At the tail of a motor shaft, a resolver's rotor is clamped endwise by one M6 screw with a 10 mm head. With the rotor's rear face as datum, the shaft ends 0.5 mm below it. The rotor has a 17 mm bore, broken by 0.5 mm at its edge, and a keyway that reaches 9.9 mm from the axis. Something has to bridge from the screw's head to the rotor and pass on 9 kN. It turns at 4,030 rpm, and fixed leads leave the resolver 17.7 mm from the axis. The place is dry. One is used in each of 3,000 motors a year.

The screw's head is smaller than the rotor's bore, so this washer works as a plate in bending. An outside of 22 mm bears on the rotor from radius 9 to 11, covers the keyway and stays over 6 mm clear of the leads.

The load steps outward by about 5.8 mm between head and rotor. That bends the ring with 9,000 × 5.8 / 2π = 8,300 N mm across a section 7.7 mm wide. At 5 mm thick the mean bending stress is 260 MPa, which C45 carries. At 3 mm it would be 720 MPa, and the washer would dish and lose the clamp.

The hole is 6.6 mm, a normal clearance for M6. The washer is turned and parted from bar, which gives flat, parallel faces without further work, and blackened.

The part in build123d (millimetres):

```python
"""End washer."""

from build123d import *

CLEAR = {4: 4.5, 5: 5.5, 6: 6.6}  # clearance holes
END_WASHER_D, END_WASHER_T = 22, 5


def rounded(corners):
    """A flat face through corners (x, y) or (x, y, radius)."""
    face = Face(Wire.make_polygon([c[:2] for c in corners]))
    for x, y, *radius in corners:
        if radius and radius[0]:
            face = face.fillet_2d(radius[0], [face.vertices().sort_by_distance((x, y, 0))[0]])
    return face if face.normal_at().Z > 0 else -face


def spin(corners, mode=Mode.ADD):
    """Revolves a half section, given as (radius, z) or (radius, z, fillet), into the piece in hand."""
    return revolve(Plane.XZ * rounded(corners), Axis.Z, mode=mode)


inner_d = CLEAR[6]
outer_d = END_WASHER_D
length = END_WASHER_T
edge = 0

a, b = inner_d / 2, outer_d / 2
with BuildPart() as piece:
    spin([(a, 0), (b, 0), (b, length), (a, length)])
    if edge:
        chamfer(piece.edges().filter_by(GeomType.CIRCLE), edge)

result = piece.part
```
